Design the bottom plate of a multicopter's cage, 120 a year. From the cage's centre, x toward the tail, two side plates stand on it with M2.5 threads at x ±38 and ±48.5, y ±41.5; their outer faces lie at y ±47.5 and their front ends at x -80. A cargo hook bolts on at the centre with eight M2.5 screws on a 30 mm circle, round a 12 mm spigot, and carries 2.5 kg through landings at 1 m/s, which also pull the side plates apart with 640 N. The battery slides in from the tail on two runners at y ±33.5 to ±36.5 and draws cooling air from below; its spring bolt, 20 mm wide and 4.4 mm long, drops 1.8 mm below the plate's top, with its rear face at x 82.9.

Everything here lies in one plane, so I cut it from 2 mm 6061-T6 sheet by laser, deburr it and paint it. The cargo's 25 N on the 83 mm between the screw rows makes 25 x 83 / 4 = 519 N mm. About 59 mm of metal is left across the middle, so the stress is 13 MPa; ten times that in a hard landing is still under half of the 276 MPa yield. The 640 N is shared by four screws a side, which makes 32 MPa of bearing pressure.

That leaves room for large windows, which save weight and let air in under the battery. They end at y ±32, inside the runners' tracks. The spigot gets a 12.5 mm hole, and the M2.5 screws get 2.9 mm holes.

The plate runs on to x 86 in a tapered tail, only to carry the bolt's slot. This is 4.6 x 22 mm, with its rear edge at x 82.9, and 3.1 mm of metal behind it takes the battery's pull.

CAD program (build123d, mm):

```python
"""Floor."""

import math
from build123d import *

CLEAR = {2: 2.4, 2.2: 2.5, 2.5: 2.9, 2.9: 3.2, 3: 3.4}
SHEET = 2
CAGE_Y = 47.5
CAGE_FRONT = -80
SCREW_Y = 41.5
FLOOR_SCREWS = (-48.5, -38, 38, 48.5)
FLOOR_OUTLINE = [(CAGE_FRONT, CAGE_Y), (76.5, CAGE_Y), (76.5, 42.5), (68.5, 35), (68.5, 23), (86, 14)]
FLOOR_PAIRS = [[(-65.5, 32), (-48, 32), (-65.5, 14.5)], [(13, 29.5), (56, 29.5), (59.5, 20.5), (32.5, 20.5), (32.5, 10)]]
FLOOR_CHEVRONS = [[(-61.5, 0), (-34, 29.5), (-10.5, 29.5), (-36, 0)], [(41, 0), (58.5, 12), (58.5, 5), (51, 0)]]
FLOOR_SLOTS, FLOOR_SLOT = (-62, -25.5, 0, 25.5, 62), (11, 2.5)
FLOOR_HOLES = [(-55, 36), (-24, 36), (-39, -36), (-20, -36)]
CARGO_HOLE, CARGO_PCD, CATCH_X, CATCH_SLOT = 12.5, 30, 80.6, (4.6, 22)
FLOOR_HOLE_D = 4.5


def outline(points, radius=0):
    """A polygon with rounded corners."""
    turn = sum(a[0] * b[1] - a[1] * b[0] for a, b in zip(points, [*points[1:], points[0]]))
    with BuildSketch(mode=Mode.PRIVATE) as shape:
        Polygon(*(points if turn > 0 else points[::-1]), align=None)
        if radius:
            fillet(shape.vertices(), radius)
    return shape.sketch


def flip_y(points):
    return [(a, -b) for a, b in points]


def whole(half):
    """An outline that is symmetric about the first axis, from its one half."""
    return half + flip_y([p for p in half if p[1]])[::-1]


def circle_of(d, count, start=0):
    return [(d / 2 * math.cos(a), d / 2 * math.sin(a)) for a in (math.radians(start + 360 * k / count) for k in range(count))]


with BuildPart() as part:
    with BuildSketch():
        add(outline(whole(FLOOR_OUTLINE), 2))
        for window in [*FLOOR_PAIRS, *map(flip_y, FLOOR_PAIRS), *map(whole, FLOOR_CHEVRONS)]:
            add(outline(window, 0.8), mode=Mode.SUBTRACT)
        with Locations(*[(x, y) for x in FLOOR_SLOTS for y in (-SCREW_Y, SCREW_Y)]):
            SlotOverall(*FLOOR_SLOT, mode=Mode.SUBTRACT)
        with Locations(*[(x, y) for x in FLOOR_SCREWS for y in (-SCREW_Y, SCREW_Y)], *circle_of(CARGO_PCD, 8)):
            Circle(CLEAR[2.5] / 2, mode=Mode.SUBTRACT)
        with Locations(*FLOOR_HOLES):
            Circle(FLOOR_HOLE_D / 2, mode=Mode.SUBTRACT)
        Circle(CARGO_HOLE / 2, mode=Mode.SUBTRACT)
        with Locations((CATCH_X, 0)):
            RectangleRounded(*CATCH_SLOT, 0.5, mode=Mode.SUBTRACT)
    extrude(amount=SHEET)

result = part.part
```
